Needed: the centre piece of a small universal joint, one a year, between a drill-driven rod and a jack's screw.

- Two forked yokes face each other at right angles. Each has a gap of 10.2 mm between its ears, and the floor of each fork lies 8 mm from the joint's centre.
- Each ear holds a fixed steel pin, 3 mm in diameter, pointing inward and ending 1.6 mm from the centre. All four pins lie in one plane, square to the shafts when these are in line.
- This piece turns on the pins.
- Torque: 0.5 N·m at most. Speed: 200 rpm. Angle between the shafts: up to 10.5°.
- Runs of 18 s, greased by hand, outdoors.

The pins stand still in their yokes, so this piece is the bearing. I make it of phosphor bronze, which runs well on steel pins with little grease.

It is a slice of 10 × 10 mm square bar, sawn 8 mm long. The bar's own width fits the 10.2 mm forks with 0.1 mm each side, so no face needs milling. The 8 mm lie along the shafts and leave 4 mm to each fork's floor, ample for a tilt of 10.5°.

Two 3.1 mm holes cross at the centre. Each pin bears over 3.4 mm, from 1.6 mm off the centre to the face. At a mean radius of 3.3 mm, 0.5 N·m puts 76 N on each pin of a pair, or 76 / (3 × 3.4) = 7.4 MPa, a modest pressure for bronze at this speed.

The model, in build123d:

```python
"""Joint block."""

from build123d import *

SLIP = 0.1
BLOCK = 10
BLOCK_T = 8
JOINT_PIN_D = 3
LOW = (Align.CENTER, Align.CENTER, Align.MIN)
X = Vector(1, 0, 0)
Z = Vector(0, 0, 1)


def place(at, way, x_way=None):
    """A frame at a point, with its z along way."""
    return Plane(at, x_dir=x_way, z_dir=way).location


def boss(at, along, d, length, mode=Mode.ADD):
    with Locations(place(at, along)):
        Cylinder(d / 2, length, align=LOW, mode=mode)


def bore(at, along, d, depth):
    boss(at, along, d, depth, Mode.SUBTRACT)


with BuildPart() as cross:
    Box(BLOCK, BLOCK_T, BLOCK)
    for along in (X, Z):
        bore(-along * BLOCK, along, JOINT_PIN_D + SLIP, 2 * BLOCK)

result = cross.part
```
